This piece closes the front of a hollow screw drum on an underwater crawler and carries that end on a fixed pin. Two per crawler, 120 a year.

Datum is the drum's flat front face, on its axis, with ahead as positive. The face is 44 mm across with a 24 mm bore, and has three M3 threaded inserts on a 16.5 mm radius. A mesh disc, 23.5 mm across and 0.5 thick, rests on a ledge in the bore, its front at -5 mm. It is loose and has to be kept there. The stainless pin, 9.97 mm in diameter, comes from a fixed wall at +24 mm and ends at -1 mm.

The drum turns at 720 rpm, with up to 55 N across the pin and no thrust. Cooling water for the motor must get in here, from the front through the mesh. It is gritty. When the running surface is worn, this piece is what we replace.

Bearing, water inlet and cap are one turned piece of acetal, which runs on stainless steel in water without grease. Over 23 mm of pin, 55 N is 0.24 MPa at 0.38 m/s, a light duty.

The bore is 10.1 mm. The outside is a cone from 29 mm in front to the drum's 44 mm, and it ends 2 mm short of the fixed wall. A spigot of 23.8 mm, 5 mm long, centres the hub in the drum, and its end keeps the mesh on its ledge.

Six 4 mm holes on an 8.5 mm radius let the water in. They leave about 1.4 mm to the bore and to the spigot's outside. Three notches are milled into the cone for the M3 screws. Their heads lie on 6 mm of acetal and stand at most 0.3 mm out of the cone's outline, so they hardly catch rags.

The model, in CadQuery:

```python
"""Nose hub. Its z runs aft from its own front end, and the drum's front face is at z = 22; the y values run aft too, with that face at 112."""

import cadquery as cq

CLEAR = {2.5: 2.9, 3: 3.4, 4: 4.5, 6: 6.6}
COUNTERBORE = {2.5: 5, 3: 6, 4: 7.5}
LEAD_IN = 0.5
PIN_D = 10
DRUM_Y0, DRUM_Y1 = 112, 396
CORE = [(DRUM_Y0, 22), (127, 27.5), (160, 39), (190, 47), (216, 51), (250, 52), (281, 51), (310, 46.5), (350, 39), (DRUM_Y1, 31)]  # y, radius
NOSE_TUBE_D = 24
FLUTES = 6
INLET_D = 4
INLET_R = 8.5
NOSE_HUB_Y0, NOSE_HUB_R, NOSE_SPIGOT = 90, 14.5, 5
NOSE_SCREW_R, NOSE_SCREW_TURN, NOSE_SCREW_Y, NOSE_NOTCH = 16.5, -15, 106, 8

bore, spigot = PIN_D / 2 + 0.05, NOSE_TUBE_D / 2 - 0.1
shoulder = DRUM_Y0 - NOSE_HUB_Y0
end = shoulder + NOSE_SPIGOT

hub = (
    cq.Workplane("XZ")
    .polyline([
        (bore, LEAD_IN),
        (bore + LEAD_IN, 0),
        (NOSE_HUB_R, 0),
        (CORE[0][1], shoulder),
        (spigot, shoulder),
        (spigot, end - LEAD_IN),
        (spigot - LEAD_IN, end),
        (bore, end),
    ])
    .close()
    .revolve(360, (0, 0), (0, 1))
)

# notches for the screws' heads
notches = (
    cq.Workplane("XY")
    .polarArray(NOSE_SCREW_R + NOSE_NOTCH / 2, NOSE_SCREW_TURN, 360, 3)
    .slot2D(NOSE_NOTCH + COUNTERBORE[3], COUNTERBORE[3])
    .extrude(NOSE_SCREW_Y - NOSE_HUB_Y0)
)

result = (
    hub.cut(notches)
    .faces(">Z")
    .workplane(origin=(0, 0, 0))
    .polarArray(NOSE_SCREW_R, NOSE_SCREW_TURN, 360, 3)
    .hole(CLEAR[3])
    .faces(">Z")
    .workplane(origin=(0, 0, 0))
    .polarArray(INLET_R, NOSE_SCREW_TURN + 30, 360, FLUTES)  # inlets for the cooling water
    .hole(INLET_D)
)
```
